A sprung drive arm swings on a 12 mm shoulder screw. Design the tube that joins the arm to its two bearings.

Take the middle of the tube as datum. The arm's two mild steel side plates, each 4 mm thick, have their outer faces at ±38 mm; their holes will be cut to suit, and they are welded to the tube. Fixed bracket ears stand at ±42.5 mm. A flanged bronze bush sits in each end: 12 mm bore, 16 mm outside, 14.5 mm long under a flange 22 mm across and 1.5 mm thick.

The arm swings 6 degrees down and 4 up. At peak thrust each bush carries about 0.8 kN. The pivot is close to the floor in indoor dust and wet-mop splashes. Two a robot, 600 a year.

The bushes need one straight bore, and welding would pull two separate bosses out of line. So one tube runs the whole way, turned and drilled from mild steel bar, which welds readily to the side plates. Its 16 mm bore is reamed right through after welding.

The length follows from the ears. They are 85 mm apart, the two flanges take 3 mm, and 81 mm of tube leaves 1 mm of end play. The tube stands 2.5 mm out of each side plate, which gives room for the weld.

The outside is 22 mm. That backs the bush flange almost to its edge and leaves a 3 mm wall to weld on. At 0.8 kN the bush sees about 4 MPa over 12 x 16 mm. Chamfers of 0.5 mm lead the bushes in.

The model, in FreeCAD:

```python
"""Pivot sleeve. It runs up the z axis from z = 0, so the brief's datum, the middle of the tube, is at z = 40.5."""

import FreeCAD as App
import Part
from FreeCAD import Vector

LEAD_IN = 0.5
BUSH_D = 16
SLEEVE_OD = 22
PIVOT_SLEEVE_L = 81


def half_section(*corners):
    """The section (r, z) of a round piece, to revolve about z."""
    points = [Vector(r, 0, z) for r, z in corners]
    return Part.Face(Part.makePolygon(points + points[:1]))


def ring_section(bore, d, z0, z1, c):
    """The section of a ring, with its four edges chamfered by c."""
    a, b = bore / 2, d / 2
    return half_section((a + c, z0), (b - c, z0), (b, z0 + c), (b, z1 - c), (b - c, z1), (a + c, z1), (a, z1 - c), (a, z0 + c))


sleeve = ring_section(BUSH_D, SLEEVE_OD, 0, PIVOT_SLEEVE_L, LEAD_IN).revolve(Vector(0, 0, 0), Vector(0, 0, 1), 360)

result = sleeve
Part.show(result)
```
